Background: a robot's hollow aluminium arm is open at both ends. Each end gets one of these caps, the same part for both, so 6,000 a year.

Measured from the centre of the end face, x across and y toward the arm's access cover:

- End face 102 x 53 mm, edges rounded to 3 mm.
- M4 threads 9.5 mm deep at x = ±45.5, y = 0, for cap screws with Ø7 heads.
- A Ø3.5 hole, 7 mm deep, at x = 39, y = 0 only.
- A 1 mm thick access cover, 94 mm wide and centred, lies on the +y face and stands out 3 mm past the end. The cap must hold down this edge.
- It must not fit the wrong way round.
- The end swings past a fixed fitting: stay within 100 mm of the joint's axis, which lies 61 mm behind the face.
- Visible, no sharp corners, knocks by hand; dry indoors.

6,000 visible caps a year suit a mould, and ABS takes knocks. The shape narrows from 102 mm at the mouth to 64 mm at the end, 26 mm out, so it leaves the mould freely with the parting line 0.5 mm up from the mouth, at the top of the radius there.

On the access cover's side the cap stands 3 mm proud of the arm. With a 1.7 mm wall that leaves a 1.3 mm slot, which holds down the 1 mm sheet without a screw. A 30° facet eases this thicker side into the end.

The screws sit in pockets 11.5 mm wide, open to the sides, with a 2 mm floor under the heads. Their driver comes straight in from the end, and the pockets need no slides.

A Ø2.5 peg, 4 mm long, enters the single hole at x = 39. Turned round, it meets solid metal and the cap will not seat. A rib ties the peg's root to the pocket.

Rounding only the corners seen from the end would leave sharp edges: the end's rim, at about 98° on the side away from the access cover, the pockets' rims and the 3 mm proud edge at the mouth. Each has a 0.5 mm radius, and the blunt edge between end and facet has 3 mm. At the mouth the radius runs all the way round, which keeps the parting line flat and leaves a fine groove where cap and arm are flush.

The model, in CadQuery:

```python
"""End cap."""

import math
import cadquery as cq

CLEAR = {3: 3.4, 4: 4.5, 5: 5.5, 6: 6.6}
DRAFT = 1
ARM_W = 102
ARM_H = 53
ARM_EDGE = 3
CAP_DEPTH = 26
CAP_WALL = 1.7
CAP_PROUD = 3
CAP_EDGE = 0.5  # radius of every edge that a hand can reach
CAP_SCREW = 45.5
CAP_PEG = 39
PEG_D = 2.5
PEG_L = 4
CAP_ROWS = [(0, ARM_W / 2, 0, 0, ARM_EDGE), (9, 48.3, 0.9, 0.7, 3.2), (17, 43.5, 1.8, 2.3, 3.6), (22.5, 37.8, 2.5, 3.6, 4.4), (CAP_DEPTH, 32, 3, 4.5, 5)]  # height, half width, fall of the two sides, corner
CAP_BEVEL, CAP_BEVEL_ANGLE, CAP_POCKET = 13, 30, 11.5  # the facet on the access cover's side, and the width of the screws' pockets


def tan(degrees):
    return math.tan(math.radians(degrees))


def drafted(x, y, r, z0, z1, angle=DRAFT):
    """A boss of radius r at z1 that widens toward z0."""
    height = abs(z1 - z0)
    return cq.Workplane(obj=cq.Solid.makeCone(r + height * tan(angle), r, height, cq.Vector(x, y, z0), cq.Vector(0, 0, z1 - z0)))


def rounded(width, height, r):
    return cq.Sketch().rect(width, height).vertices().fillet(r).reset()


def slab(x0, x1, y0, y1, z0, z1, r, angle=DRAFT):
    """A round-cornered block that has these sizes at z0 and narrows toward z1."""
    plane = cq.Plane(origin=((x0 + x1) / 2, (y0 + y1) / 2, z0), xDir=(1, 0, 0), normal=(0, 0, z1 - z0))
    return cq.Workplane(plane).placeSketch(rounded(x1 - x0, y1 - y0, r)).extrude(abs(z1 - z0), taper=angle)


def cap_body(wall):
    """The end cap's outside, or with wall its room. It stands on its mouth; +y is the side of the access cover."""
    sections = []
    for z, half, low, high, r in CAP_ROWS:
        y0, y1 = -ARM_H / 2 + low + wall, ARM_H / 2 + CAP_PROUD - high - wall
        section = rounded(2 * (half - wall), y1 - y0, max(r - wall, 0.5))
        section = section.moved(cq.Location(cq.Vector(0, (y0 + y1) / 2, z - wall * z / CAP_DEPTH)))
        sections.append(section.faces().val().outerWire())
    facet = cq.Plane(origin=(0, ARM_H / 2 - CAP_BEVEL, CAP_DEPTH), xDir=(1, 0, 0), normal=(0, tan(CAP_BEVEL_ANGLE), 1))
    beyond = cq.Workplane(facet).workplane(offset=-wall).rect(2 * ARM_W, 2 * ARM_W).extrude(ARM_H)
    return cq.Workplane(obj=cq.Solid.makeLoft(sections)).cut(beyond)


def cap_pocket(side, more, z):
    """The recess for a screw's head, open to the side."""
    x0, x1 = sorted((side * (CAP_SCREW - 4.2 - more), side * (ARM_W / 2 + 12)))
    return slab(x0 - 0.5, x1 + 0.5, -CAP_POCKET / 2 - more, CAP_POCKET / 2 + more, CAP_DEPTH + 1, z, 4.6 + more, 1)


cap = cap_body(0)
cap = cap.faces(">Z").edges(">Y").fillet(ARM_EDGE)  # between end and facet
cap = cap.newObject([cap.faces(end).edges("<Y").val() for end in ("<Z", ">Z")]).fillet(CAP_EDGE)  # from one edge each, these run on round the mouth, and round end and facet
for side in (1, -1):
    cap = cap.cut(cap_pocket(side, 0, 2).faces("<Z").edges().fillet(CAP_EDGE))  # round the floor, clear of the screw's head
cap = cap.newObject([edge for face in cap.faces().vals() for rim in face.innerWires() for edge in rim.Edges()]).fillet(CAP_EDGE)  # the pockets' rims

room = cap_body(CAP_WALL)
room = room.cut(slab(CAP_PEG - PEG_D / 2 - 0.45, CAP_SCREW, -PEG_D / 2 - 0.45, PEG_D / 2 + 0.45, CAP_DEPTH, -1, 1.5, 0.5))  # the peg's rib
for side in (1, -1):
    room = room.cut(cap_pocket(side, CAP_WALL, -1))
cap = cap.cut(room)

cap = cap.cut(cq.Workplane("XY").pushPoints([(CAP_SCREW, 0), (-CAP_SCREW, 0)]).circle(CLEAR[4] / 2).extrude(2))
cap = cap.union(drafted(CAP_PEG, 0, PEG_D / 2, 0, -PEG_L))

result = cap
```
